Between a mower's blade motor and its plastic blade disc we need a hub that runs at 2,500 rpm in either direction and passes 0.3 Nm at peak. Heights count down from the end of the motor's shaft, which is 8 mm thick with a flat on its side, 3.4 mm from its axis, and an M4 thread in its end; the motor's cup ends 15 mm above that point. The disc, 3 mm thick with a 12.1 mm bore and three 4.5 mm holes on a 33 mm circle, has its top face at 3 mm, and a free-turning plate runs on two 8 x 16 x 5 bearings from 8 to 18 mm, which an M4 screw and washer hold from below; it lives in wet grass, and we need 8,000 a year.

Everything here must run true about one axis, so I turn the hub from 6061-T6 bar, which is light and stands wet grass.

The bore takes 12 mm of the shaft, and its floor rests on the shaft's end. The M4 screw passes right through the hub into the shaft, so one screw clamps both the hub and the bearings. The bearings' stub ends 0.2 mm short of them, so the washer presses on their inner rings and not on the hub.

Torque goes through an M4 set screw on the shaft's flat: 0.3 Nm at the flat, 3.4 mm from the axis, is 88 N. The collar round the bore is 20 mm across, which gives that screw 6 mm of thread.

A 44 mm flange, 5 mm thick, backs the disc and holds its three M4 threads. A 12 mm spigot below it centres the disc.

The model, in build123d:

```python
"""Disc hub. The skid bearings' screw passes through it, and draws the floor of its bore against the motor's shaft; the set screw takes the torque. z runs up, and the end of the motor's shaft is at z = 87."""

import math
from build123d import *

DRAFT = 1
CUT = Mode.SUBTRACT


def tan(degrees):
    return math.tan(math.radians(degrees))


def polar(r, angle, x=0, y=0):
    return x + r * math.cos(math.radians(angle)), y + r * math.sin(math.radians(angle))


def outline(points, grow=0):
    """Corners (u, v) or (u, v, radius) of a rounded polygon, moved outward by grow."""
    corners = [Vector(p[0], p[1]) for p in points]
    turn = math.copysign(1, sum(a.cross(b).Z for a, b in zip(corners, corners[1:] + corners[:1])))
    grown = []
    for k, p in enumerate(points):
        a, b = (corners[k] - corners[k - 1]).normalized(), (corners[(k + 1) % len(points)] - corners[k]).normalized()
        c = corners[k] + Vector(a.Y + b.Y, -a.X - b.X) * (turn * grow / (1 + a.dot(b)))
        r = p[2] if len(p) > 2 else 0
        grown.append((c.X, c.Y, r and max(r + grow * math.copysign(1, a.cross(b).Z * turn), 0.3)))
    return grown


def wire(points, grow=0):
    """A rounded polygon. A radius too large for its corner runs to the middle of the shorter side."""
    points, ends, edges = outline(points, grow), [], []
    for k, (u, v, r) in enumerate(points):
        c = Vector(u, v)
        a, b = (Vector(*points[m % len(points)][:2]) - c for m in (k - 1, k + 1))
        half = math.radians(a.get_angle(b)) / 2
        r = min(r, 0.48 * min(a.length, b.length) * math.tan(half))
        a, b = a.normalized(), b.normalized()
        ends.append((c + a * (r / math.tan(half)), c + (a + b).normalized() * (r / math.sin(half) - r), c + b * (r / math.tan(half))) if r else (c, None, c))
    for (a, m, b), after in zip(ends, ends[1:] + ends[:1]):
        if m is not None:
            edges.append(Edge.make_three_point_arc(a, m, b))
        edges.append(Edge.make_line(b, after[0]))
    return Wire(edges)


def pin(x, y, start, end, d, draft=DRAFT, plane=Plane.XY):
    """A round boss or core pin, d across at start, that narrows toward end."""
    length = abs(end - start)
    at = Plane(plane.from_local_coords((x, y, start)), x_dir=plane.x_dir, z_dir=plane.z_dir * (1 if end > start else -1))
    return Solid.make_cone(d / 2, d / 2 - length * tan(draft), length, at) if draft else Solid.make_cylinder(d / 2, length, at)


def turned(profile):
    """A profile of (r, z) or (r, z, corner radius), revolved about z."""
    return Solid.revolve(Face(Plane.XZ * wire(profile)), 360, Axis.Z)


FRONT = Plane.YZ  # sketches in y, z; offsets run forward
HUB_FLANGE, HUB_END, SKID_BEARING, STUB_END = 84, 99, 69, 69.2
DISC_SCREWS = [polar(16.5, 60 + 120 * k) for k in range(3)]
HUB_BORE_DEPTH = 12
SET_SCREW_Z = 94
HUB_PASSAGE = 4.3
DISC_HUB = [(3.6, STUB_END), (4, STUB_END + 0.4), (4, SKID_BEARING + 10), (5.2, SKID_BEARING + 10), (5.2, HUB_FLANGE - 3.5), (6, HUB_FLANGE - 3), (6, HUB_FLANGE), (21.5, HUB_FLANGE), (22, HUB_FLANGE + 0.5),
            (22, HUB_FLANGE + 4.5), (21.5, HUB_FLANGE + 5), (10, HUB_FLANGE + 5), (10, HUB_END - 0.5), (9.5, HUB_END)]

with BuildPart() as hub:
    add(turned([(0, STUB_END), *DISC_HUB, (0, HUB_END)]))
    add([pin(0, 0, HUB_END + 1, HUB_END - HUB_BORE_DEPTH, 8, 0), pin(0, 0, STUB_END - 1, HUB_END, HUB_PASSAGE, 0),
         *(pin(x, y, HUB_FLANGE - 1, HUB_FLANGE + 6, 4, 0) for x, y in DISC_SCREWS), pin(0, SET_SCREW_Z, 2, 11, 4, 0, FRONT)], mode=CUT)

result = hub.part
```
